This part joins a picking robot's upper arm to its shoulder gearbox. Datum: the gearbox's output face and axis.

The output has a 40 mm pilot bore, and seven M6 threads and one 6 mm dowel on a 63 mm circle; the dowel lies on the arm's side, on its centre line. The arm is a carbon tube, 52 mm outside and 48 mm inside. It starts 84 mm from the axis, and its centre line runs 40 mm in front of the face.

A fixed ring with an 82 mm bore surrounds the output. Two lugs on it, with the same bore and 149 mm across outside, reach 30.2 mm in front of the face and carry buffers 30 mm across, centred 12.7 mm in front of the face. These must meet the hub 10 mm either side of the arm's centre line and 57 mm out, with up to 14.4 kN in a crash. In work the torque peaks at 150 Nm. A 6 mm pin, parallel to the axis and 56 mm out on the arm's line, must find the arm's zero. Keep it light: it swings all day. We need 300 a year.

Torque, tube and stops all meet here, so I mill the hub in one piece from 6061-T6, with no joint between them.

The round body is 80 mm across, 1 mm clear inside the ring, and 70 mm deep, so that the tube's axis comes out 40 mm from the face. Seven M6 x 60 screws sit 20 mm deep in it. At about 9 kN each and friction of 0.12 they hold 7 x 9,000 x 0.12 x 0.0315 = 238 Nm, above the 150 Nm peak. A 4 mm pilot centres the hub. The dowel stands in a radial slot, which sets the angle without fighting the pilot.

For the first 33 mm the neck is only a web 20 mm wide, which passes between the lugs and meets the buffers. Beyond the ring it widens to 54 mm. A spigot of 47.8 mm, 40 mm long, leaves a 0.1 mm glue line in the tube, and a 3 mm pin sets the tube's angle. Spigot and body are bored out to save mass.

CAD program (build123d, mm):

```python
"""Arm hub. Piloted and dowelled on the gearbox's flange; the arm's tube is pinned and bonded over its spigot.

The origin lies on the gearbox's axis, level with the tube's centre line; z points toward the gearbox, whose output face is z = 40, and the arm points along -x.
"""

import math
from build123d import *

CLEAR = {3: 3.4, 4: 4.5, 5: 5.5, 6: 6.6, 8: 9, 10: 11, 12: 13.5}
LEAD = 0.5  # lead-in chamfer
SLOT_TRAVEL, SLOT_PLAY = 2, 0.04  # the dowel only clocks the hub, so it stands in a slot, which points at the pilot
BOND, CLOCK_PIN = 0.2, (3, 6)  # glue line, on the diameter; the pin that sets a bonded piece on its tube


def polar(r, angle):
    return r * math.cos(math.radians(angle)), r * math.sin(math.radians(angle))


def circle_of(r, count, first=0):
    return [polar(r, first + 360 * k / count) for k in range(count)]


GEAR_OUT = 40
OUT_PILOT, OUT_DOWEL, *OUT_SCREWS = 40, *circle_of(31.5, 8, 180)  # ISO 9409-1-63-7-M6
HUB_D, HUB_END, HUB_NECK, HUB_NOSE, HUB_POCKET = 80, -30, 54, 84, (46, 56)
HUB_PILOT, HUB_HEAD, HUB_SINK, HUB_DOWEL = 4, 11, 20, 9
HUB_WEB, HUB_STEP, HUB_COLLAR, HUB_WAIST_R = 20, 7, 6, 6  # toward the ring the neck is waisted to a web, which meets the buffers
ZERO_HOLE, ZERO_PIN, ZERO_GUIDE = (-56, 0), 6, 15  # a pin through hub and ring finds the arm's level, to master the encoder
ARM_TUBE, ARM_BORE, ARM_SPIGOT, SPIGOT_BORE = 52, 48, 40, 40  # the tube's outside and bore; the spigot's length and bore


def facing(at, way, across=None):
    """A place whose z points the given way."""
    return Location(Plane(origin=at, x_dir=across, z_dir=way))


def on_top(points, z):
    return [Pos(x, y, z) for x, y in points]


def beneath(points, z):
    return [Pos(x, y, z) * Rot(180, 0, 0) for x, y in points]


def outline(points, plane=Plane.XY):
    """A closed sketch through the points; one with a third number is reached by an arc of that radius."""
    with BuildSketch(plane) as sketch:
        with BuildLine():
            for a, b in zip(points, points[1:] + points[:1]):
                RadiusArc(a[:2], b[:2], b[2]) if len(b) > 2 else Line(a[:2], b[:2])
        make_face()
    return sketch.sketch


def turn(profile, mode=Mode.ADD):
    """Revolves a profile of (radius, z) about z."""
    revolve(outline(profile, Plane.XZ), Axis.Z, mode=mode)


def holes(places, d, depth, lead=0):
    with Locations(*places):
        Cylinder(d / 2, depth, align=(Align.CENTER, Align.CENTER, Align.MAX), mode=Mode.SUBTRACT)
        if lead:
            Cone(d / 2, d / 2 + lead, lead, align=(Align.CENTER, Align.CENTER, Align.MAX), mode=Mode.SUBTRACT)


def slots(places, travel, width, depth):
    """Along each place's y."""
    with BuildSketch() as plan:
        SlotCenterToCenter(travel, width, rotation=90)
    for at in places:
        extrude(at * plan.sketch, -depth, mode=Mode.SUBTRACT)


def dowel_slot(at, d, depth):
    """Along the place's y, with a lead-in."""
    slots([at], SLOT_TRAVEL, d + SLOT_PLAY, depth)
    chamfer(edges(Select.LAST).group_by(Axis(at))[-1], LEAD)


def revolved(profile):
    with BuildPart() as piece:
        turn(profile)
    return piece.part


def clock_seat(r, z, side=1):
    """Where a clocking pin goes into the wall of a round piece, on x."""
    return facing((side * r, 0, z), (side, 0, 0))


HUB_SPIGOT = facing((-HUB_NOSE, 0, 0), (-1, 0, 0), (0, 0, 1))
HUB_CLOCK = HUB_SPIGOT * clock_seat(ARM_TUBE / 2, ARM_SPIGOT / 2)


def spigot_profile():
    r = (ARM_BORE - BOND) / 2
    return [(0, 0), (r, 0), (r, ARM_SPIGOT - 1), (r - 1, ARM_SPIGOT), (0, ARM_SPIGOT)]


def hub_plan():
    with BuildSketch() as plan:
        Circle(HUB_D / 2)
        Rectangle(HUB_NOSE, HUB_NECK, align=(Align.MAX, Align.CENTER))
        fillet(plan.vertices().filter_by_position(Axis.X, 1 - HUB_NOSE, -1), 12)
    return plan.sketch


def hub_waist():
    with BuildSketch() as plan:
        Circle(HUB_D / 2)
        Rectangle(HUB_NOSE, HUB_WEB, align=(Align.MAX, Align.CENTER))
        with Locations((-HUB_NOSE, 0)):
            Rectangle(HUB_COLLAR, HUB_NECK, align=(Align.MIN, Align.CENTER))
        fillet([v for v in plan.vertices() if abs(abs(v.Y) - HUB_WEB / 2) < 0.01], HUB_WAIST_R)
    return plan.sketch


HUB_SLOT = Pos(*OUT_DOWEL, GEAR_OUT) * Rot(0, 0, 90)

spigot = revolved(spigot_profile())
with BuildPart() as hub:
    extrude(Pos(0, 0, HUB_END) * hub_plan(), HUB_STEP - HUB_END)
    extrude(Pos(0, 0, HUB_STEP) * hub_waist(), GEAR_OUT - HUB_STEP)
    turn([(0, GEAR_OUT), (OUT_PILOT / 2 - 0.02, GEAR_OUT), (OUT_PILOT / 2 - 0.02, GEAR_OUT + HUB_PILOT - LEAD), (OUT_PILOT / 2 - 0.02 - LEAD, GEAR_OUT + HUB_PILOT),
          (0, GEAR_OUT + HUB_PILOT)])
    add(HUB_SPIGOT * spigot)
    holes([HUB_SPIGOT * Pos(0, 0, ARM_SPIGOT)], SPIGOT_BORE, ARM_SPIGOT)
    holes(beneath([(0, 0)], HUB_END), *HUB_POCKET)
    holes(beneath(OUT_SCREWS, HUB_END), CLEAR[6], GEAR_OUT - HUB_END)
    holes(beneath(OUT_SCREWS, HUB_END), HUB_HEAD, HUB_SINK)
    dowel_slot(HUB_SLOT, 6, HUB_DOWEL)
    holes(on_top([ZERO_HOLE], GEAR_OUT), ZERO_PIN, ZERO_GUIDE)
    holes(beneath([ZERO_HOLE], HUB_END), ZERO_PIN + 1, GEAR_OUT - HUB_END - ZERO_GUIDE)
    holes([HUB_CLOCK], CLOCK_PIN[0], ARM_TUBE / 2)

result = hub.part
```
